Inside a drilling rig's discharge pot, the rotating casing drive needs a length of tube that also lets the cuttings out. Heights are from its lower joint.

- At 0 it is butt-welded to an S355 steel tube, 150 mm outside and 120 mm inside.
- At 631 it enters an S355 flange with a socket 170 mm across and 10 mm deep, and is welded in.
- Fixed packings of 170 mm bore run on it at 75 to 90 and 575 to 590.
- The pot is open to the flow from 225 to 500.
- An 88.9 mm rod tube turns inside it.

Water, air and rock chips rise round the rod tube and must leave through the wall without choking. The drive passes 38 kNm and 200 kN of pull at up to 46 rpm. One goes into each of 12 rigs a year.

Holes in a torque tube are the trouble here, so material and wall go where the holes are. I use quenched and tempered 42CrMo4 tube, machined to 170 × 25 mm and cut to 641 mm. The rolled tube needs some 5 mm a side to spare, outside and in the bore, to come clean. The 120 mm bore runs on flush from the tube below.

Both ends are welded, and this steel cracks if it is welded cold. So preheat it to about 300 °C, let it cool slowly, and stress-relieve the joints below the tube's tempering heat. Grinding and chrome come after that. As the welds pull the tube out of true, its outside is first turned to 172 mm, and to 170 mm only where it enters the socket.

At 38 kNm the plain wall sees 52 MPa of shear. A hole's edge can see four times that, plus three times the 18 MPa of pull, so about 260 MPa.

Six 40 mm ports stand in three pairs at 310, 370 and 430 mm. The rows are 60 mm apart, so no section loses more than two, and each pair is a quarter turn from the next. Their 7,540 mm² is half as much again as the gap round the rod tube.

The outside is ground 0.05 mm under size a side and hard-chromed back up, as grit and packings would soon score bare steel.

Square edges would cut the upper packing as it is pushed on from below, over the tube's end and the ports. Until it is on, a packing is 2 mm a side tighter than the tube. So after grinding and before chrome, the lower end gets a lead-in outside, 3 mm deep and 10 mm long, which starts inside the packing's free bore, and the ports' outer edges get a 2 mm radius.

CAD program (CadQuery, mm):

```python
"""Port tube."""

import math
import cadquery as cq

CASING_HEAD_Z = 6240
SPOT_FACE = 0.9
SPINDLE_END = 50
ADAPTER_T = 55
DRIVE_FLANGE_T = 35
TUBE_SOCKET = 10
ADAPTER_Z = CASING_HEAD_Z + SPOT_FACE - SPINDLE_END - ADAPTER_T
PORT_TUBE_D, PORT_TUBE_WALL, PORT_TUBE_Z, PORT_D, PORT_STEPS = 170, 25, 5470, 40, (-15, 45, 105)  # the thick length inside the pot, and its rows of ports from the outlet
TUBE_CHROME = 0.05  # the tubes that packings run on are ground under size by this much a side, and hard-chromed back up to it
OUTLET_Z = 5795
LEAD_IN, PORT_EDGE_R = (3, 10), 2  # depth and length at the lower end, and the ports' outer edges: the packings are pushed on over both

r, (lead_depth, lead_length) = PORT_TUBE_D / 2 - TUBE_CHROME, LEAD_IN
bore_r = PORT_TUBE_D / 2 - PORT_TUBE_WALL
length = ADAPTER_Z - DRIVE_FLANGE_T + TUBE_SOCKET - PORT_TUBE_Z

# The seam lies at 45 degrees, clear of the ports, so that their edges can be rounded.
tube = (
    cq.Workplane(cq.Plane(origin=(0, 0, 0), xDir=(1, 1, 0), normal=(1, -1, 0)))
    .polyline([(bore_r, 0), (r - lead_depth, 0), (r, lead_length), (r, length), (bore_r, length)])
    .close()
    .revolve(360, (0, 0), (0, 1))
)

for plane, step in zip(("YZ", "XZ", "YZ"), PORT_STEPS):
    ports = (
        cq.Workplane(plane)
        .center(0, OUTLET_Z + step - PORT_TUBE_Z)
        .circle(PORT_D / 2)
        .extrude(PORT_TUBE_D, both=True)
    )
    tube = tube.cut(ports)

result = (
    tube.edges()
    .filter(lambda e: e.geomType() == "BSPLINE" and math.hypot(e.startPoint().x, e.startPoint().y) > r - 1)
    .fillet(PORT_EDGE_R)  # the ports' outer edges
)
```
